The door of a colonial-style bedside cabinet is a frame round a loose panel with an arched top. Wanted: the frame's upper cross piece.

Positions are from the door's middle (x) and lower edge (z); y runs inwards from the case's front plane.

- Door: top edge at z 407, face at y -8, rear at y 12. The case opening ends at z 403; the door laps it and needs 2.5 mm of clearance inside.
- Uprights: inner edges at x -108 and 108, with a moulding 13 mm wide. Their mortises are 6 mm wide (y 2 to 8), reach x 139.5 either way, and are open from z 338 to the top.
- Panel: edge 5.8 mm thick, top at z 336 near the uprights, rising to 365 in the middle. It needs 2 mm of room above.
- A door-stay bracket is screwed to the rear at x 67 and 97, z 387. It pulls with up to 300 N, about 120 N of that straight off the door.
- Leaning on the knob puts 100 N of shear through this piece.
- Yearly number: 1,200.

The rail has to follow the panel's arch and still leave solid wood for the stay. I rout it from 20 mm beech. It is 79 mm high beside the uprights and 50 mm at the crown, where 33.5 mm remains above the panel groove. The bracket's pilots at z 387 are at least 20 mm above that groove. They go 16 mm deep and stop short of the face.

The panel groove is 10 mm deep and follows the arch, with 2 mm left over the panel.

The tenons are 5.8 mm thick, 18 mm long and 62.5 mm high. The knob load puts about 12 Nm on each (100 N × 121 mm), or roughly 0.5 MPa in the glue.

The shoulders are mitred across the moulding, so its steps turn the corner without a break. At the root of the mitre the router's cutter leaves a 5 mm radius in the uprights' inside corners, so the rail's outside corners are rounded to match. The top edge carries a 7 mm lip that laps the case by 4 mm.

CAD program (CadQuery, mm):

```python
"""Arched rail."""

import math

import cadquery as cq

INNER = 336
BOARD = 20
FIT = 0.2
GAP = 1
EDGE_R = 3
MID_Z = 489
PILOT = {3: 2.1, 3.5: 2.5, 4: 2.8}
PILOT_DEPTH = 16
FRONT_W, LIP = 344, 8
INSET, LAP = BOARD - LIP, (FRONT_W - INNER) / 2
DOOR_GAP = 2.5
RELIEF = 1
DOOR_REBATE = LAP + DOOR_GAP
DOOR_Z, DOOR_H, STILE = 76, 407, 64
SIGHT_X, SHOULDER_Z, ARCH_X, ARCH_RISE = FRONT_W / 2 - STILE, 328, 104, 29
MOULDING = [(13, 1.5, 0), (5, 6, 4), (0, BOARD, 2)]  # steps: back from the opening, depth, radius of the edge
MITRE = MOULDING[0][0]
MITRE_R = 5  # matches the radius that the cutter leaves in the uprights
GROOVE_Y = 2
GROOVE_W = 6
GROOVE_DEPTH = 10
TENON = 18
TENON_X = SIGHT_X + MITRE + TENON
TENON_EDGE = SHOULDER_Z + GROOVE_DEPTH
STAY_T = 2
STAY_X = 82
TRACK_H = 5
BRACKET_H = 16
BRACKET_HOLES = (-15, 15)
TRACK_Z = MID_Z - BOARD / 2 - TRACK_H
ARM_Z = TRACK_Z - GAP - STAY_T / 2
BRACKET_Z = ARM_Z - (STAY_T + BRACKET_H) / 2


def opening(y, depth, grow=0):
    """The arched top of the door's opening, larger by grow, cut back from y."""
    z = SHOULDER_Z + grow
    angle = 2 * math.atan(ARCH_RISE / ARCH_X)  # slope where the arcs of the arch meet
    meet_x = ARCH_X / 2 + grow * math.sin(angle)
    meet_z = SHOULDER_Z + ARCH_RISE / 2 + grow * math.cos(angle)
    return (
        cq.Workplane("XZ", origin=(0, y, 0))
        .moveTo(-FRONT_W, 0)
        .lineTo(-FRONT_W, z)
        .lineTo(-ARCH_X, z)
        .tangentArcPoint((-meet_x, meet_z), relative=False)
        .threePointArc((0, z + ARCH_RISE), (meet_x, meet_z))
        .tangentArcPoint((ARCH_X, z), relative=False)
        .lineTo(FRONT_W, z)
        .lineTo(FRONT_W, 0)
        .close()
        .extrude(-depth)
    )


def door_top():
    """The top of the door frame, with its moulding and the panel's groove."""
    # a rounded lip, and a part that enters the case
    frame = (
        cq.Workplane("YZ")
        .polyline([
            (-LIP, DOOR_H / 2),
            (-LIP, DOOR_H),
            (-RELIEF, DOOR_H),
            (-RELIEF, DOOR_H - DOOR_REBATE),
            (INSET, DOOR_H - DOOR_REBATE),
            (INSET, DOOR_H / 2),
        ])
        .close()
        .extrude(FRONT_W / 2, both=True)
        .faces("<Y").edges(">Z").fillet(EDGE_R)
    )
    front = -LIP
    for grow, depth, radius in MOULDING:
        frame = frame.cut(opening(-LIP, depth, grow))
        if radius:
            # the fillet runs on along the tangent arch
            shoulder = ((ARCH_X + FRONT_W / 2) / 2, front, SHOULDER_Z + grow)
            frame = frame.edges(cq.selectors.NearestToPointSelector(shoulder)).fillet(radius)
        front = depth - LIP
    return frame.cut(opening(GROOVE_Y, GROOVE_W, GROOVE_DEPTH))


def between_stiles():
    """The rail's shoulders, mitred across the moulding."""
    x = SIGHT_X + MITRE
    return (
        cq.Workplane("XZ", origin=(0, -LIP, 0))
        .polyline([
            (SIGHT_X, DOOR_H / 2),
            (SIGHT_X, SHOULDER_Z),
            (x, SHOULDER_Z + MITRE),
            (x, DOOR_H),
            (-x, DOOR_H),
            (-x, SHOULDER_Z + MITRE),
            (-SIGHT_X, SHOULDER_Z),
            (-SIGHT_X, DOOR_H / 2),
        ])
        .close()
        .extrude(-BOARD)
        .edges("|Y").edges(">>Z[-2]").fillet(MITRE_R)
    )


tenons = (
    cq.Workplane("XY")
    .box(2 * TENON_X, GROOVE_W - FIT, DOOR_H - TENON_EDGE, centered=(True, False, False))
    .translate((0, GROOVE_Y + FIT / 2, TENON_EDGE))
)

holes = (
    cq.Workplane("XZ", origin=(STAY_X, INSET, BRACKET_Z - DOOR_Z))
    .pushPoints([(x, 0) for x in BRACKET_HOLES])
    .circle(PILOT[3] / 2)
    .extrude(PILOT_DEPTH)
)

result = door_top().intersect(between_stiles().union(tenons)).cut(holes)
```
